This is the surface that a guitarist's shoe rests on, on top of a rocking foot pedal. It lies in a shallow recess in a chromed zinc casting. The recess is 1 mm deep, and its floor is 192.9 mm long, 67.4 mm wide at the toe and 52.4 mm at the heel, with small round corners. The shoe must not slip sideways while the ankle rocks, and a player may stand on it with 800 N. Expect dust and dirty soles indoors. Nothing may catch the shoe's edge. 10,000 a year.

Grip on a dirty sole points to rubber, and a flat piece with shallow grooves is a simple compression moulding, parted at its lower face. That face is glued down over its whole area, so the casting carries the 800 N and the rubber is only squeezed.

The outline follows the recess with about 0.2 mm to spare all round at the floor: 192.5 mm long, tapering from 67 to 52 mm. At 2.2 mm thick it stands 1.2 mm above the metal, so the sole meets rubber first. The edges lean 10 degrees, which frees them from the mould. Left sharp, they would raise a nearly upright step of 1.2 mm above the metal, which can catch a shoe. So the upper edge is rounded all round to a radius of 1.4 mm, which takes up nearly the whole step.

Eleven grooves run lengthwise, 1.6 mm wide at a pitch of 4.4 mm. Their edges lie across a sideways slip. They are 0.7 mm deep, which leaves 1.5 mm of rubber below, and they stop short of both ends.

The part in CadQuery (millimetres):

```python
"""Tread."""

import cadquery as cq

LEAN = 10  # degrees from upright, of the edges and the grooves' flanks
TREAD_ENDS, TREAD_T = (-150.5, 42), 2.2
TREAD_TOE, TREAD_HEEL, TREAD_R = 33.5, 26, 3  # half widths
TREAD_EDGE = 1.4  # radius of the upper edge, which must not catch a shoe
GROOVES, GROOVE_PITCH, GROOVE_W, GROOVE_DEPTH = 11, 4.4, 1.6, 0.7


outline = (
    cq.Sketch()
    .polygon(
        [
            (TREAD_ENDS[0], -TREAD_TOE),
            (TREAD_ENDS[1], -TREAD_HEEL),
            (TREAD_ENDS[1], TREAD_HEEL),
            (TREAD_ENDS[0], TREAD_TOE),
            (TREAD_ENDS[0], -TREAD_TOE),
        ]
    )
    .vertices()
    .fillet(TREAD_R)
)

tread = cq.Workplane("XY").placeSketch(outline).extrude(TREAD_T, taper=LEAN)
tread = tread.faces(">Z").edges().fillet(TREAD_EDGE)

grooves = (
    cq.Workplane("XY", origin=(sum(TREAD_ENDS) / 2, 0, TREAD_T))
    .rarray(1, GROOVE_PITCH, 1, GROOVES)
    .slot2D(TREAD_ENDS[1] - TREAD_ENDS[0] - 8, GROOVE_W)
    .extrude(-GROOVE_DEPTH, taper=LEAN)
)

result = tread.cut(grooves)
```
